- Body of a robot joint, with a side port to the next link. Datum: joint axis Z (cap side +), port axis X, crossing at 0.
- Reducer stack Ø110, z −52 to −21; eleven M4 × 40 on Ø102, every 30° except 0°.
- Stator Ø88, z −20 to 8, bonded; leads leave near x 41, y −12.
- A turning collar ends at z −58.5.
- Port, x 68: ring Ø116, spigot Ø86 × 1.5, sixteen M4 × 16 on Ø95 (8 in the ring), Ø4 dowels at y ±49, 4 deep.
- Brake face z 15.5: Ø74 linings with Ø9.7 lobes at y ±35, seated 5.4 below. M3 × 6 studs at radius 51 (45°, then every 90°) and 48 (30°, 123°, 260°). Solenoid: M2.5 at x −13.5 and −18.5, y 44.5.
- Boards Ø107 above; cables pass them at x 45 and the brake face at x 52, down to the port.
- Cap seal: plane through z 32.5, rising 29° toward +X.
- 303 N m about Z; 1,800 yearly.

One piece has to line up reducer, motor and brake and still open sideways. I cast it in A356 in a steel die with a sand core, then machine the seats.

The reducer's Ø110 bore ends on a shoulder at z −21, where the long screws take hold over 9 mm. Eleven screws gripping with 600 N each hold 11 × 600 × 0.051 = 337 N m, above the 303 asked. The stator's bore continues behind that shoulder to its own stop at z 8.

The barrel swells from Ø116 at the mouth to Ø120, which leaves 3 mm round the reducer's mouth. Ten cored pockets between the screws lighten the thick wall round the stator. They keep 3.2 mm to its bore and end 11.5 mm below the brake face, which needs metal for its threads. Opposite the port, though, the slanted rim cuts the outer wall away down to about z 2, and pockets that reached z 4 like the others would keep only 0.3 mm of metal beside the rim: too thin to cast. The two there end at z −1, which leaves 3.8 mm. A larger pocket on the port side lets the cables down. Port and barrel meet in a 14 mm blend.

The part in build123d (millimetres):

```python
"""Large housing."""

import math
from functools import cache
from typing import NamedTuple
from build123d import *

LEAD_IN = 0.5
PITCH = {2: 0.4, 2.5: 0.45, 3: 0.5, 4: 0.7, 6: 1, 8: 1, 10: 0.75, 20: 1.5}  # fine from M8 on


class Module:
    """Sizes of a joint module. Z is its axis, toward the cap; X is the axis of the side port."""

    def __init_subclass__(j):
        j.flange_front = j.ring - j.output
        j.flange_back = j.flange_front + j.flange
        j.collar = j.flange + COLLAR_OVER
        j.mouth = j.flange_front + j.collar + RUNNING_GAP
        j.collar_r = j.mouth_r - BAND
        j.band_r = j.collar_r - BAND_GRIP
        j.hub_front = j.flange_front - 4
        j.tube_front = j.hub_front - j.nose
        j.front_bearing = j.flange_back - 0.5 - BEARING_WIDTH
        j.rear_bearing = j.adapter_back - SEAL_WIDTH - 2 - BEARING_WIDTH
        j.adapter_front = j.rear_bearing - 3
        j.stator_front = j.adapter_back + 1
        j.stator_back = j.stator_front + j.stator_length
        j.deck = j.stator_back + 7.5
        j.radial_angles, j.axial_angles, j.output_angles = ([360 / count * (k + 0.5) for k in range(count)] for count in (j.radial_screws, j.ring_screws, OUTPUT_SCREWS))
        j.reducer_angles = REDUCER_HOLES[1:]  # a screw in every hole of the reducer's flange but the one over the cable pocket
        j.dowel_r, j.dowel_angles = j.flange_r - j.thread, (j.dowel_angle, j.dowel_angle + 180)
        j.seat_r = j.plate_bore_r + RING_SEAT
        j.port_face = Pos(j.port, 0, 0) * Rot(0, 90, 0)
        j.cable_notch = j.lead_slot[0] - 1.5
        j.guide_r = j.tube_r + 1.5
        j.head_r = j.pole_pairs * j.pole / math.pi - MASTER_LINE


BAND = 1.5
BAND_GRIP = 0.4
RUNNING_GAP = 0.5
PILOT_DEPTH = 2
COLLAR_OVER, SEAM_DOWEL = 1.5, 4  # a collar's length past the flange in it; how far a ring's two dowels stand out of each of its faces
DOWEL_SLOT = 0.6  # how much longer than wide a dowel's slot is; the distance of two dowels scatters by 0.04 each way
OUTPUT_SCREWS, REDUCER_HOLES = 16, range(0, 360, 30)  # the hole patterns of the SHG-2SO units
RING_SEAT = 2  # width of the rim by which the open brake's ring plate lies on the preload plate
BEARING_WIDTH = 7
SEAL_WIDTH = 4
LEAD_SLOT = 10
CORED_FLOOR, CAST_WALL = 11.5, 4.5
RIM_FLOOR = 16.5  # for the two cored pockets opposite the port, where the slanted rim cuts the outer wall away
HOUSING_SLOPE = 29
CAP_CROWN = 1.5
MASTER_LINE = 1.8  # an encoder ring's master track runs this far outside the middle of its read head, the nonius track as far inside


class Large(Module):
    name, gear, bearing = "Large", 25, 6806
    rated, peak, speed = 140, 190, 180  # the motor's torques through a gear of 80% efficiency
    output, port = 78, 68  # from the crossing of the axes to the two mounting faces
    mouth_r, belly_r, top_r, port_r, blend = 58, 60, 58.6, 57.5, 14
    housing_rim, cap_rim, top, cap_edge = 32.5, 43.5, 78, 7  # rims: where their planes cut the axis
    post_r, post_angles, post = 51, (45, 135, 225, 315), 55
    ring, flange, flange_r, pilot_r = 8, 10, 53, 43
    thread, bolt_r, dowel_d, dowel_angle, radial_z = 4, 47.5, 4, 90, 5.5
    ring_screws, radial_screws = 16, 24
    ring_screw, radial_screw, output_screw, reducer_screw = 16, 10, 25, 40
    reducer_r, reducer_bolt_r, spline_rim_r, output_bolt_r = 55, 51, 42.5, 38.5  # seats and bolt circles of the unit SHG-25-2SO
    race_r, spline_r, spline_pilot_r = 44, 32, 46
    spline, race_front, race_back, reducer_back, adapter_back = 10, -52, -29, -26, -21
    front_o_ring, rear_o_ring = 67, 90
    journal_r, bearing_r, seal_r, tail_r, shaft_bore_r = 15, 21, 18.5, 14, 11.65
    tube_r, tube_bore_r, tube_press, nose, guide_screw = 10, 8.5, 0.03, 5, 26
    stator_r, stator_length, rotor_r = 44, 28, 26.5
    room_r, web_r, pocket = 55, 30, (48, 22, -16, 38)  # pocket: floor, half width, from, to
    disc_r, disc_bore_r, plate_r, plate_bore_r, lift_r, pin_r = 37, 18.5, 40, 32.5, 31, 23
    lining_bore_r, ratchet_slip = 29, 7  # the ratchet slips on its ring at 7 N m
    disc_spring = (30, 0.6, 1.45)  # bore radius, thickness, free height: 100 N on the flat of its curve, and the brake slips at 2 to 3 N m
    lever_y, pivot_x, solenoid_y = 28, -41, 44.5
    stack_r, stack_angles, encoder_r, board_r = 48, (30, 123, 260), 27.5, 53.5
    head, pole, pole_pairs = "iC-MU", 1.28, 64  # the encoders' read head, the width of pole that it reads, and the master track
    lead_slot, stacker = (40.5, -12), (-24, -31)
    bus_in, bus_out, motor_plug, brake_plug = (16, 24), (-30, 3), (20, -30), (-25, 28)


DISC, LINING, DISC_SPRING_GAP = 3, 0.8, 0.8
DISC_Z = -DISC_SPRING_GAP - LINING - DISC
DISC_SEAT = DISC_Z - LINING
LOBE_D, LOBE_INSET, LOBE_ANGLES = 10, 2, (90, 270)
SOLENOID_SCREWS = (-13.5, -18.5)
STUD = 6


class Holes(NamedTuple):
    """A set of like holes. Each place has its Z out of the metal; depth is that of the thread or the full diameter."""

    name: str
    places: list
    d: float
    depth: float
    tapped: bool = False
    reamed: bool = False
    through: bool = False
    sink: float = 0  # diameter of a countersink
    counter: tuple = ()  # diameter and depth of a counterbore or spot face
    slot: float = 0  # a milled slot is so much longer than wide, along its place's X

    @property
    def drill_d(self):
        return self.d - PITCH[self.d] if self.tapped else self.d - 0.2 if self.reamed else self.d

    @property
    def drill_depth(self):
        return self.depth + (0 if self.through else 1.5 * PITCH[self.d] + 0.1 if self.tapped else 0.6 if self.reamed else 0)


FLIP = Rot(180, 0, 0)


def polar(r, angle):
    return r * math.cos(math.radians(angle)), r * math.sin(math.radians(angle))


def axial(r, angles, z, down=False):
    return [Pos(*polar(r, a), z) * (FLIP if down else Location()) for a in angles]


def broken(corners):
    """The points of an outline of (r, z) corners, where (r, z, c) is chamfered by c."""
    points = []
    for k, (r, z, *c) in enumerate(corners):
        here = Vector(r, z)
        beside = (corners[k - 1], corners[(k + 1) % len(corners)])
        points += [tuple(here + (Vector(*p[:2]) - here).normalized() * c[0])[:2] for p in beside] if c else [(r, z)]
    return points


def turned(corners):
    with BuildPart() as part:
        with BuildSketch(Plane.XZ):
            Polygon(*broken(corners), align=None)
        revolve(axis=Axis.Z)
    return part.part


def sleeve(bore_r, r, z0, z1):
    return turned([(bore_r, z0), (r, z0), (r, z1), (bore_r, z1)])


def block(x0, x1, y0, y1, z0, z1):
    return Solid.make_box(x1 - x0, y1 - y0, z1 - z0, Plane((x0, y0, z0)))


def slot_room(h):
    with BuildPart() as part:
        with BuildSketch():
            SlotCenterToCenter(h.slot, h.d)
        extrude(amount=-h.depth)
    return part.part


def drill(*sets):
    """Cuts sets of holes into the part that is being built."""
    for h in sets:
        r, pilot = h.d / 2, h.drill_d / 2
        mouth = [(h.sink / 2 + 0.2, 0.2), (r, r - h.sink / 2)] if h.sink else [(r, 0)]
        if h.counter:
            mouth = [(h.counter[0] / 2, 0), (h.counter[0] / 2, -h.counter[1]), (r, -h.counter[1])]
        foot = [(pilot, -h.depth), (pilot, -h.drill_depth)] if h.drill_depth > h.depth else []
        point = 0 if h.through else pilot * math.tan(math.radians(31))
        cutter = slot_room(h) if h.slot else turned([(0, mouth[0][1]), *mouth, (r, -h.depth), *foot, (0, -h.drill_depth - point)])
        add([place * cutter for place in h.places], mode=Mode.SUBTRACT)


def above(z, slope):
    """All that lies behind a plane which cuts the axis at z and rises toward the port."""
    return Pos(0, 0, z) * Rot(0, -slope, 0) * block(-150, 150, -100, 100, 0, 150)


def in_line(first, second):
    """Two places, turned so that the X of each lies along the line between them."""
    return [Plane(p.position, x_dir=first.position - second.position, z_dir=p.z_axis.direction).location for p in (first, second)]


def seam_dowel_slots(j, places):
    """Pilot or collar centres a ring, so its two dowels stand in radial slots: they take the torque, and their distance is free."""
    return Holes("dowel slots", in_line(*places), j.dowel_d, SEAM_DOWEL + 0.3, slot=DOWEL_SLOT)


def port_holes(j, face):
    """The screw threads and the dowel slots of a face that takes a port ring."""
    return [
        Holes("port threads", [face * p for p in axial(j.bolt_r, j.axial_angles, 0)], j.thread, j.ring_screw - j.ring + 1.5 * PITCH[j.thread] + 0.3, tapped=True),
        seam_dowel_slots(j, [face * p for p in axial(j.dowel_r, j.dowel_angles, 0)]),
    ]


def port_recess(j, face):
    return face * turned([(0, -PILOT_DEPTH), (j.pilot_r, -PILOT_DEPTH), (j.pilot_r, -LEAD_IN), (j.pilot_r + LEAD_IN, 0), (0, 0)])


def barrel(j, past=0):
    """The crowned barrel of a housing, carried on past its mouth."""
    front, back = j.mouth - past, j.top - CAP_CROWN - j.cap_edge
    crown = lambda z, r, at: j.belly_r - (j.belly_r - r) * (z / at) ** 2
    with BuildPart() as part:
        with BuildSketch(Plane.XZ):
            with BuildLine():
                side = ThreePointArc((crown(front, j.mouth_r, j.mouth), front), (j.belly_r, 0), (crown(back + past, j.top_r, back), back + past))
                Polyline(side @ 1, (0, back + past), (0, front), side @ 0)
            make_face()
        revolve(axis=Axis.Z)
    return part.part.rotate(Axis.Z, 180)


@cache
def housing_skin(j):
    """Barrel and side port, blended, before their ends are cut."""
    with BuildPart() as part:
        add(barrel(j, past=20))
        with BuildSketch(Plane.YZ.rotated((90, 0, 0))):
            Circle(j.port_r)
        extrude(amount=j.port + 18)
        fillet(part.edges().filter_by(GeomType.BSPLINE), j.blend)
    return part.part


def housing_rooms(j, stock=0):
    """What is taken from the skin: ends, bores, cable pocket and cored rooms, less the stock on machined faces."""
    mouth, deck = j.mouth - stock, j.deck + stock
    bores = turned([(0, -120), (100, -120), (100, mouth), (j.reducer_r - stock, mouth), (j.reducer_r - stock, j.adapter_back - stock),
                    (j.stator_r - stock, j.adapter_back - stock), (j.stator_r - stock, j.stator_back - stock), (j.web_r - stock, j.stator_back - stock),
                    (j.web_r - stock, deck), (j.room_r - stock, deck), (j.room_r - stock, 120), (0, 120)])
    rear = above(j.housing_rim, HOUSING_SLOPE) - sleeve(0, j.room_r, -20, deck)
    floor, half, z0, z1 = j.pocket
    with BuildPart() as pocket:
        with BuildSketch(Plane.YZ.offset(floor)):
            with Locations((0, (z0 + z1) / 2)):
                RectangleRounded(2 * half, z1 - z0, 8)
        extrude(amount=40)
        add(j.port_face * sleeve(0, j.pilot_r - 2.5, -30, 10) - sleeve(0, j.room_r + 3.3, -70, 70))
        add(j.port_face * sleeve(0, j.port_r - CAST_WALL, -j.port, -3 * j.thread - 1) - sleeve(0, j.belly_r - 0.5, -70, 70))
    width, step = j.reducer_r - 0.3 - j.stator_r - 3.2, j.reducer_angles.step
    r = j.reducer_r - 0.3 - width / 2
    inset = math.degrees((j.thread + 0.6 + width / 2) / r)
    with BuildPart() as cored:  # in the wall round the stator, between the reducer's screws
        opposite = (180 - step, 180)
        for depth, angles in ((RIM_FLOOR, opposite), (CORED_FLOOR, [a for a in j.reducer_angles[:-1] if a not in opposite])):  # the short ones first: the fillet takes the topmost edges
            with BuildSketch(Plane.XY.offset(j.adapter_back - stock - 1)):
                for angle in angles:
                    SlotArc(Edge.make_circle(r, start_angle=angle + inset, end_angle=angle + step - inset), width)
            extrude(amount=j.deck - depth - j.adapter_back + stock + 1)
            fillet(cored.edges().group_by(Axis.Z)[-1], 2)
        add(sleeve(j.reducer_r - stock, 70, -70, j.adapter_back), mode=Mode.SUBTRACT)
    return [bores, rear, block(j.port + stock, 120, -100, 100, -110, 110), pocket.part, cored.part]


def housing_holes(j):
    reducer_depth = j.reducer_screw - (j.adapter_back - j.race_front) + 1.5 * PITCH[j.thread] + 0.1
    return [
        Holes("reducer threads", axial(j.reducer_bolt_r, j.reducer_angles, j.adapter_back, down=True), j.thread, reducer_depth, tapped=True),
        Holes("post threads", axial(j.post_r, j.post_angles, j.deck) + axial(j.stack_r, j.stack_angles, j.deck), 3, STUD + 0.8, tapped=True),
        Holes("solenoid threads", [Pos(x, j.solenoid_y, j.deck) for x in SOLENOID_SCREWS], 2.5, 5.3, tapped=True),
        *port_holes(j, j.port_face),
    ]


j = Large

with BuildPart() as part:
    add(housing_skin(j))
    for room in housing_rooms(j):
        add(room, mode=Mode.SUBTRACT)
    for r, z in ((j.reducer_r, j.mouth), (j.stator_r, j.adapter_back)):
        add(turned([(0, z), (r + LEAD_IN, z), (r, z + LEAD_IN), (0, z + LEAD_IN)]), mode=Mode.SUBTRACT)
    add(sleeve(0, j.disc_r + 0.2, j.deck + DISC_SEAT, j.deck), mode=Mode.SUBTRACT)
    add([place * sleeve(0, LOBE_D / 2, DISC_SEAT, 0) for place in axial(j.disc_r - LOBE_INSET, LOBE_ANGLES, j.deck)], mode=Mode.SUBTRACT)  # they hold the linings
    add(port_recess(j, j.port_face), mode=Mode.SUBTRACT)
    with BuildSketch(Plane.XY.offset(j.stator_back - 1)):  # way out for the motor's leads
        SlotCenterPoint((j.lead_slot[0] + 3.5, j.lead_slot[1]), (j.lead_slot[0] + 1, j.lead_slot[1]), LEAD_SLOT)
    extrude(amount=j.deck - j.stator_back + 1, mode=Mode.SUBTRACT)
    drill(*housing_holes(j))

result = part.part
```
